- Sits between a turning wheel hub and the fixed bearing carrier of a small robot, and takes the push when the robot falls on its side.
- Datum: the carrier's end face. The hub's flat web lies 0.6 mm from it.
- The axle passes through with a 15 mm collar.
- The carrier's face is a narrow ring, from 24.6 to 27 mm across; a lip seal fills the middle.
- The hub's bore around it is 29.4 mm.
- Hub speed up to 210 rpm, normally with almost no axial load.
- Worst fall: 389 J taken over 30 mm by two wheels, about 6.5 kN on each.
- Some grease from the seal; -10 to +35 °C.
- 200 a year.

Two aluminium faces would gall here, so a loose plastic ring keeps them apart. Acetal slides on aluminium with little or no grease and hardly swells in the wet.

The gap is 0.6 mm. A thickness of 0.5 mm leaves 0.1 mm of play, so the washer doesn't drag in normal driving. The 15.2 mm bore centres it on the axle's collar. At 28 mm outside it covers the carrier's whole face and still clears the hub's bore by 0.7 mm all round.

The carrier's face offers only about 95 mm², so the worst fall presses the washer with 6500/95 = 68 MPa. That is about where acetal yields. It is a thin film held between two flat faces, and I accept a mark from such a fall: the washer comes out with the wheel.

It is turned and parted from bar, which needs no tool.

The model, in build123d:

```python
"""Thrust washer."""

from math import hypot
from build123d import *

def section(points, plane=Plane.XZ):
    """A half section from (diameter, height) points, to be revolved."""
    points = [(d / 2, z) for d, z in points]
    with BuildSketch(plane) as half:
        Polygon(*[p for k, p in enumerate(points) if hypot(p[0] - points[k - 1][0], p[1] - points[k - 1][1]) > 1e-6], align=None)
    return half.sketch


def band(inner, outer, z0, z1):
    """The half section of a plain ring."""
    return section([(inner, z0), (outer, z0), (outer, z1), (inner, z1)])


CARRIER_D = 28
AXLE_COLLAR = 15
THRUST_WASHER = (AXLE_COLLAR + 0.2, CARRIER_D, 0.5)


def make_ring(inner, outer, height):
    with BuildPart() as ring:
        revolve(band(inner, outer, 0, height), Axis.Z)
    return ring.part


result = make_ring(*THRUST_WASHER)
```
